An inspection opening of 183 × 93 mm, with 15 mm corners, sits in the side wall of a welded machine body. Measured from the opening's centre, its 3 mm sheet cover is 229 × 139 mm and is held by four M6 hexagon screws, with heads 4 mm high, at 204 × 114 mm, which go into threads in the wall. Two body plates, 156 mm apart, run along the opening's long sides and stand 6 mm proud of the wall, which is welded to them from outside, in the corners of this trough. The cover should finish level with their edges, so that it neither sits in a trough nor catches on a mast, and needs a flat seat to do so. There is no load beyond the screws. Forty a year, painted, outdoors.

The cover is 3 mm thick and the trough 6 mm deep, so what is missing is a 3 mm seat. I make it a flat frame of 3.04 mm S235 sheet: frame and cover together come to 6.08 mm, level with the plates' edges. Hexagon heads stand 4 mm proud of them, though, and can catch on a mast. So I ask the cover's designer for countersunk screws, M6 x 12, and for holes in the cover countersunk at 90° to 13.5 mm. Their heads reach 0.7 mm through the cover, so the frame's holes are countersunk too, to 8 mm, on the side toward the cover.

Inside, the frame repeats the opening, 183 × 93 mm with 15 mm corners, so a hand or a grease gun passes without a step. Outside it is 286 × 142 mm. That leaves 7 mm to each body plate, and at the ends 28 mm beyond the cover, where the weld to the wall can lie without lifting the cover. The 7 mm is for the seam between wall and plate, which lies there: with legs of 5 mm, usual on a 6 mm wall, it would reach 2 mm under a frame 150 mm wide, which then couldn't lie flat. The 7 mm clears a seam with legs of up to 6 mm.

Four 6.6 mm holes let the M6 screws through to the wall's threads; the thin frame carries no thread itself. It is laser cut, countersunk, tumbled to take off the sharp edges, welded on with the countersinks outward and painted with the body.

CAD program (CadQuery, mm):

```python
"""Cover frame."""

import cadquery as cq

T3 = 3.04
CLEAR = {3: 3.4, 5: 5.5, 6: 6.6, 8: 9, 10: 11, 12: 13.5, 16: 17.5, 20: 22}
COVER_L, COVER_W, COVER_SCREWS, COVER_FRAME, COVER_RIM = 229, 139, (204, 114), (286, 142), 23  # the frame clears the seams along the body plates
HEAD_TIP_D = 8  # countersink for the screws' heads, which reach 0.7 through the cover


def oblong(length, width, radius):
    return cq.Workplane("XY").rect(length, width).extrude(T3).edges("|Z").fillet(radius)


def cover_window():
    return oblong(COVER_L - 2 * COVER_RIM, COVER_W - 2 * COVER_RIM, 15)


frame = (
    oblong(*COVER_FRAME, 6)
    .cut(cover_window())
    .faces(">Z")
    .workplane(origin=(0, 0, T3))
    .rarray(*COVER_SCREWS, 2, 2)
    .cskHole(CLEAR[6], HEAD_TIP_D, 90)
)

result = frame
```
